Design the body of a rotor that combs straw off a moving load in a bedding robot. Toothed discs are welded round it, and a 25 mm shaft drives it through two hubs.

- The tub's walls are 857 apart inside. A ring on each wall, 110 in bore, stands 20 inward. The body must reach into both rings, so that twine can't get behind its ends, yet be able to shift 8 sideways for removal.
- The hubs are 45 across and centred 395 each side of the middle. Each has an M6 set screw that must be reached from outside with a key.
- Nine toothed discs, 250 across, sit 80 apart.
- Peak torque is 64 N m at 190 rpm; a clump can put it all on one tooth.
- Wet bedding, ammonia.
- 120 a year.

A tube is stiff for its weight and gives the discs a round seat, so the body is a length of 76.1 × 2 stainless 304 tube. It is sawn to 824, weighs about 3 kg, and resists ammonia.

The length follows from the rings, whose inner edges are 817 apart. At 824 each end reaches 3.5 into its ring. The 16.5 left to each wall lets the drum shift 8 to one side, so that its other end comes free and can be lifted.

Strength leaves plenty in hand. 64 N m on one tooth tip is 512 N. At mid-length that bends the tube with about 101 N m, or 12 MPa. The 2 mm wall is there for welding and for knocks.

Two 9 mm holes, 395 each side of the middle, go through one wall only, in line with the hubs' set screws. A key passes through them, so the shaft can be released with the rotor in place.

The model, in build123d:

```python
"""Beater drum."""

from build123d import *

CLEAR = {3: 3.4, 4: 4.5, 5: 5.5, 6: 6.6, 8: 9, 10: 11, 12: 13, 16: 17}  # bolt holes
DRUM_D = 76.1
DRUM_WALL = 2
DRUM_HALF = 412
BEATER_KEY = 395
X, Y, Z = Vector(1, 0, 0), Vector(0, 1, 0), Vector(0, 0, 1)
SIDES, HOME = (-1, 1), Location()


def span(size, middle=0):
    return middle - size / 2, middle + size / 2


def facing(point, way, along=None):
    """A place whose z points the given way."""
    return Location(Plane(origin=point, z_dir=way, x_dir=along or (Y if abs(Vector(way).X) > 0.5 else X)))


def spot(place, *point):
    return (place * Pos(*point)).position


def pointing(place, way=Z):
    return spot(place, *way) - place.position


def disk(d, at=(0, 0)):
    return Face(Wire.make_circle(d / 2, Plane(origin=(*at, 0))))


def boss(axis, sketch, between, at=HOME, mode=Mode.ADD):
    """Extrudes a sketch along x (drawn in y, z), y (in x, z) or z (in x, y)."""
    start, end = sorted(between)
    plane, way = {"x": (Plane.YZ.offset(start), X), "y": (Plane.XZ.offset(-start), Y), "z": (Plane.XY.offset(start), Z)}[axis]
    extrude(sketch.moved(at * plane.location), amount=end - start, dir=pointing(at, way), mode=mode)


def cut(axis, sketch, between, at=HOME):
    boss(axis, sketch, between, at, Mode.SUBTRACT)


def holes(places, d, reach=12):
    with Locations(*places):
        Cylinder(d / 2, 2 * reach, mode=Mode.SUBTRACT)


def tube(d, bore, between):
    with BuildPart() as part:
        boss("z", disk(d), between)
        cut("z", disk(bore), between)
    return part.part


DRUM_EYES = [facing((DRUM_D / 2, 0, side * BEATER_KEY), X) for side in SIDES]  # a key reaches the hubs' set screws here

with BuildPart() as drum:
    add(tube(DRUM_D, DRUM_D - 2 * DRUM_WALL, span(2 * DRUM_HALF)))
    holes(DRUM_EYES, CLEAR[8], 2 * DRUM_WALL)

result = drum.part
```
